The left front wheel of an unmanned vehicle is steered by a tie rod behind the axle, and this arm links the rod to the wheel's upright steel carrier plate. Measure from the wheel axis at the carrier's inboard face, in the carrier's own directions: on the vehicle its top leans back 12 degrees. The rod's ball is 150 mm behind, 76 mm inboard and 34 mm up; its stud points upward, with a 1:10 taper whose wide end, 16 mm across, is 22 mm above the ball. The carrier's face is free from 62 mm behind the axis to 40 ahead, and a 10 mm upright web that holds the spring strut stands on the arm in the plane of the axis. The rod can push or pull sideways with 4 kN; it slopes down to the ball, 5 degrees from the arm's plane at rest and 13 with the wheel hanging. Ten a year, exposed to mud and stones.

The rod's force runs nearly parallel to the plane of the arm, so a flat plate on edge to that load is the stiffest simple shape. I cut it by laser from 10 mm S355, which welds well to carrier and web.

Its root runs the full 102 mm of free carrier face. From there it tapers back and inboard to a rounded end about the stud. The shortest cut across the plate from the rear end of the weld is 56 mm, and the hole lies 100 mm behind its middle. There 4 kN bends the arm with 400 N m: 77 MPa. But the ball lies 27 mm below the plate's mid-thickness, so the same sideways force puts a further 108 N m on this slanting cut: 100 N m twists it, for 60 MPa of shear, and 41 N m bends it flatwise, for 44 MPa. Taken all at one point, that makes an equivalent stress of 160 MPa while the rod runs parallel to the plate. With the wheel hanging it slopes 13 degrees, and so also presses or lifts the arm with 0.92 kN, 110 mm square off the cut and 8 mm to one side of its middle. Flatwise bending then grows to 142 N m, or 152 MPa, and twist to 108 N m, or 65 MPa: an equivalent stress of 255 MPa, 72% of the steel's yield of 355.

The underside lies 56 mm above the axis, just where the stud's taper begins. A milled seat narrows from 16 mm below to 15 on top, so the nut draws the stud up tight with no play. Laser cutting alone cannot make that taper.

CAD program (CadQuery, mm):

```python
"""Steering arm left. X runs forward, Y outboard, Z up.

The origin is on the carrier's inboard face at the plate's mid-thickness, 61 mm above the wheel axis.
TIE_BALL is given forward, up and outboard from the wheel's middle; CARRIER_Z is the carrier's inboard face, measured outboard from there.
"""

import cadquery as cq

CARRIER_Z = -94
CARRIER_T = 10
TIE_BALL = (-150, 34, -170)
TAPER_D = 16
TAPER = 1 / 10


def taper_r(depth):
    """The radius of a ball stud's seat, so far from its wide end."""
    return (TAPER_D - TAPER * depth) / 2


def taper_seat(at):
    """Through a plate of the knuckle, with the wide end below."""
    lo, hi = -CARRIER_T / 2, CARRIER_T / 2
    return (
        cq.Workplane("XZ", origin=at)
        .polyline([(0, lo), (taper_r(0), lo), (taper_r(CARRIER_T), hi), (0, hi)])
        .close()
        .revolve(360, (0, 0), (0, 1))
    )


def stud_seat(ball):
    """Where a ball's stud goes through its plate."""
    return ball[0], ball[2] - CARRIER_Z


def make_steering_arm_left():
    u, out = stud_seat(TIE_BALL)
    return (
        cq.Workplane("XY")
        .workplane(offset=-CARRIER_T / 2)
        .polyline([(-62, 0), (40, 0), (40, -18), (u - 12, out - 26), (u - 28, out + 8)])
        .close()
        .extrude(CARRIER_T)
        .edges("|Z")
        .edges("<X or <Y")
        .fillet(17)
        .edges(cq.selectors.NearestToPointSelector((40, -18, 0)))
        .fillet(10)
        .cut(taper_seat((u, out, 0)))
    )


result = make_steering_arm_left()
```
